Instead of a forearm and hand, this small humanoid has a blade that gestures, pushes lightly and meets the mat first in a fall; six a year are needed. It bolts under a flat metal web 34 mm below the elbow axis, through four M4 clearance holes 27 mm apart sideways and 14 mm fore and aft, and its centre line leaves the web's middle 39 degrees forward of the upper arm's line. A soft tip, 37 mm wide and 19 mm thick, takes over 155 mm along that line and ends at 194 mm; it has a tongue of 31 x 7 mm, 38 mm long, with four M2.5 cross holes at 125 and 139 mm, 23 mm apart. The elbow stalls at 6.4 N m, which is 29 N at the tip, while fall loads are unknown.

The elbow's own push is mild: 29 N at the tip bends the blade to less than 2 MPa. Falls set the wall, and as I can't put a number on them, I take 3 mm of tough PA12 and leave the proof to drop tests.

Sintering gives the 39 degree crank and a hollow inside in one piece. The blade tapers from 50 to 37 mm in width and from about 28 to 19 mm in depth, so it is strongest near the elbow and matches the tip at the far end. The root stays solid round four M4 inserts. Stall torque pulls about 6,400 / (14 × 2) = 230 N on each of two.

The tip's socket is 40 mm deep and breaks into the hollow, so the powder runs out there and no extra hole is needed. Tip screws go in from the front, with heads in bores 3 mm deep, out of the mat's way, into inserts at the back.

The model, in build123d:

```python
"""Paddle."""

from functools import cache
from build123d import *

ADD, CUT, KEEP = Mode.ADD, Mode.SUBTRACT, Mode.INTERSECT
Y = Vector(0, 1, 0)
Z = Vector(0, 0, 1)
FAR = 400
PADDLE_CRANK = 39
CLEAR = {2.5: 2.9, 3: 3.4, 4: 4.5}
HEAD_ROOM = {2.5: 5.2, 3: 6.4, 4: 8}
INSERT_LENGTH = {2.5: 4, 3: 5, 4: 8}
SEAM = 0.5
FORK_SHEET = 3
FORK_WEB = 31
FORK_HALF = 13
FORK_REACH = FORK_WEB + FORK_SHEET
PADDLE_ROWS = [(-16, 50, 20, 2), (10, 50, 19, 3), (48, 50, 16, 8), (85, 47, 12.5, 7), (118, 37, 9.5, 3), (155, 37, 9.5, 3)]  # along, width, back, bevel
PADDLE_FRONT = 9.5
PADDLE_WALL = 3
PADDLE_SCREWS = [(x, y) for x in (-13.5, 13.5) for y in (-7, 7)]
TONGUE, TIP_SCREWS = (31, 7, 38), [(x, s) for x in (-11.5, 11.5) for s in (125, 139)]


def axes(origin, z, y):
    """A place with the given z and y directions."""
    return Location(Plane(origin, x_dir=Vector(y).cross(Vector(z)), z_dir=z))


def within(place, pattern):
    return [place * p for p in pattern]


def from_front(spots, y):
    """Places at (x, z) whose axes point to the front."""
    return [axes((x, y, z), -Y, Z) for x, z in spots]


OVER = Rot(0, 180, 0)
PADDLE = Pos(0, 0, -FORK_REACH) * Rot(-PADDLE_CRANK, 0, 0)
PADDLE_ROOT = [Pos(x, y, -FORK_REACH) for x, y in PADDLE_SCREWS]
TIP_HOLES = from_front([(x, -s) for x, s in TIP_SCREWS], PADDLE_FRONT)


def outline(points, plane=Plane.XY, radius=0):
    """A flat figure through corners (u, v) or (u, v, radius)."""
    face = Face(Wire.make_polygon([(p[0], p[1], 0) for p in points]))
    for p in points:
        if r := p[2] if len(p) > 2 else radius:
            face = face.fillet_2d(r, [min(face.vertices(), key=lambda v: (Vector(v) - Vector(p[0], p[1])).length)])
    return plane * face


def along_z(points, z0, z1, mode=ADD, radius=0, place=Pos()):
    """Extrudes a figure in (x, y) of a place from z0 to z1."""
    extrude(outline(points, Plane(place).offset(z0), radius), z1 - z0, dir=Plane(place).z_dir, mode=mode)


def block(x0, x1, y0, y1, z0, z1, mode=ADD, radius=0, place=Pos()):
    along_z([(x0, y0), (x1, y0), (x1, y1), (x0, y1)], z0, z1, mode, radius, place)


def slab(size, z0, z1, mode=ADD, radius=0, place=Pos(), play=0):
    w, h = size[0] / 2 + play, size[1] / 2 + play
    block(-w, w, -h, h, z0, z1, mode, radius, place)


def bosses(places, d, z0, z1, mode=ADD):
    with Locations(*within_z(places, (z0 + z1) / 2)):
        Cylinder(d / 2, abs(z1 - z0), mode=mode)


def within_z(places, z):
    return [p * Pos(0, 0, z) for p in places]


def holes(places, d, z0, z1):
    bosses(places, d, z0, z1, CUT)


def screw_holes(places, d, seat, room=0):
    """Clearance holes through a seat, with room for the heads above it."""
    holes(places, CLEAR[d], -SEAM, seat + SEAM)
    if room:
        holes(places, HEAD_ROOM[d], seat, seat + room)


def insert_holes(places, d, beyond=2):
    holes(places, d + 1, -INSERT_LENGTH[d] - beyond, 0)


def bevelled(x0, x1, y0, y1, bevels, plane):
    """A rectangle with its four corners bevelled: at (x0, y0), (x1, y0), (x1, y1), (x0, y1)."""
    a, b, c, d = bevels
    return outline([(x0, y0 + a), (x0 + a, y0), (x1 - b, y0), (x1, y0 + b), (x1, y1 - c), (x1 - c, y1), (x0 + d, y1), (x0, y1 - d)], plane)


def paddle_sections(rows, wall=0):
    return [bevelled(wall - w / 2, w / 2 - wall, wall - PADDLE_FRONT, back - wall, [max(bevel - wall / 2, 1)] * 4, Plane(PADDLE).offset(-s)) for s, w, back, bevel in rows]


@cache
def make_paddle():
    """The cranked forearm, hollow, with a socket for its tip."""
    end = PADDLE_ROWS[-1][0]
    with BuildPart() as paddle:
        loft(paddle_sections(PADDLE_ROWS), ruled=True)
        block(-FAR, FAR, -FAR, FORK_HALF, -FAR, -FORK_REACH, KEEP)
        loft(paddle_sections([(26, 50, 17.5, 5), *PADDLE_ROWS[2:5]], PADDLE_WALL), ruled=True, mode=CUT)
        slab(TONGUE, -end, TONGUE[2] + 2 - end, CUT, place=PADDLE, play=0.1)
        insert_holes(PADDLE_ROOT, 4)
        tip_holes = within(PADDLE, TIP_HOLES)
        screw_holes(tip_holes, 2.5, 2 * PADDLE_FRONT - 3, 4)
        insert_holes([p * OVER for p in tip_holes], 2.5, 0)
    return paddle.part


result = make_paddle()
```
